This piece sits on a drone motor and carries two folding propeller blades. Its datum is the rotor axis on the motor's flat top.
- The motor has a 4 mm pilot, 3 mm high, and two M3 threads at 11.5 mm each side of the axis.
- The blade pivots are 5 x 14 mm dowels, 26 mm each side of the axis.
- Each blade eye is 16 mm wide and 6.5 mm thick. A 0.5 mm washer lies below it and a rubber one, squeezed to 1.2 mm, above.
- A cap plate closes over both pivots, takes the dowels' upper 2.3 mm and is held by the same two M3 screws.
- At 4,750 rpm each blade pulls outward with 1 kN.
- The rotor turns anticlockwise from above. A blade may lag 100 degrees from straight; beyond that its edge nears the motor.
- The dowels must be replaceable.
- 800 a year, in spray mist.

Two pivots, a motor seat and a spacer for the cap plate can be one milled piece of 6061-T6.

A 4.5 mm thick wing, 68 x 16 mm with round ends, carries the pivots. Each dowel sits 3.5 mm deep. Hub and cap plate share the 1 kN, so the seat sees about 500 N on 5 x 3.5 mm, or 29 MPa. A 3 mm hole below each seat lets a punch drive the dowel out.

The middle post is 8.2 mm high, which is washer, eye and squeezed rubber together. The plate therefore clamps on metal and the rubber always gets the same squeeze. Two corners of the post reach out as stops. A lagging blade lands on them with its thick root at 100 degrees, before its edge gets to the motor.

The part in build123d (millimetres):

```python
"""Low hub."""

import math
from build123d import *

PIVOT = 26  # rotor axis to blade pivot
CLEARANCE = {3: 3.4, 4: 4.5, 5: 5.5}
HUB_SCREW, HUB_PILOT, HUB_FOOT, HUB_WING, HUB_POST = 11.5, 4, 1, 4.5, 8
ROOT_R = 8
WASHER = 0.5
EYE_THICK = 6.5
PAD_GAP = 1.2
PIVOT_D = 5
PIVOT_SEAT = 3.5
KNOCK_OUT = 3
BLADE_SWING = (-100, 122)  # from straight out: trailing edge first, where the root meets the hub's stop, and leading edge first
STOP_FROM, STOP_ROOT = 3, 9
HUB_SEAT = HUB_FOOT + HUB_WING
HUB_GAP = WASHER + EYE_THICK + PAD_GAP
BASE = (Align.CENTER, Align.CENTER, Align.MIN)
UP, DOWN = (0, 0, 1), (0, 0, -1)


def sin(degrees):
    return math.sin(math.radians(degrees))


def tan(degrees):
    return math.tan(math.radians(degrees))


def outline(corners):
    """A polygon of (x, y) or (x, y, corner radius)."""
    with BuildSketch() as sketch:
        Polygon(*[c[:2] for c in corners], align=None)
        for x, y, radius in (c for c in corners if len(c) == 3):
            fillet(sketch.vertices().sort_by_distance((x, y, 0))[0], radius)
    face = sketch.sketch.face()
    return face if face.normal_at().Z > 0 else -face


def rod(at, way, d, length, mode=Mode.ADD):
    with Locations(Plane(origin=at, z_dir=way)):
        Cylinder(d / 2, length, align=BASE, mode=mode)


def hole(at, way, d, depth):
    rod(at, way, d, depth, Mode.SUBTRACT)


def hub_post(hand):
    """The post's outline. Two of its corners reach out as stops, which a lagging blade meets with its root before its edge meets the motor."""
    lag, half = -BLADE_SWING[0], HUB_POST / 2
    flank = [(PIVOT - ROOT_R / sin(lag) - y / tan(lag), y) for y in (-STOP_FROM, -ROOT_R)]
    side = [(HUB_SCREW + half, half, half - 0.5), (HUB_SCREW + half, 0), (*flank[0], 1), (*flank[1], 1), (STOP_ROOT + half, -ROOT_R, 1), (STOP_ROOT, -half, 6)]
    return outline([(end * x, end * hand * y, *radius) for end in (1, -1) for x, y, *radius in side])


lift = 0
hand = 1

seat = HUB_SEAT + lift
with BuildPart() as part:
    with BuildSketch():
        RectangleRounded(2 * HUB_SCREW + HUB_POST + 1, 2 * ROOT_R, 0.5 * HUB_POST)
    extrude(amount=seat - HUB_WING)
    with BuildSketch(Plane.XY.offset(seat - HUB_WING)):
        SlotCenterToCenter(2 * PIVOT, 2 * ROOT_R)
    extrude(amount=HUB_WING)
    extrude(Pos(0, 0, seat) * hub_post(hand), HUB_GAP, dir=UP)
    hole((0, 0, 0), UP, HUB_PILOT, seat + HUB_GAP)
    for side in (1, -1):
        hole((side * HUB_SCREW, 0, 0), UP, CLEARANCE[3], seat + HUB_GAP)
        hole((side * PIVOT, 0, seat), DOWN, PIVOT_D, PIVOT_SEAT)
        hole((side * PIVOT, 0, seat), DOWN, KNOCK_OUT, HUB_WING)

result = part.part
```
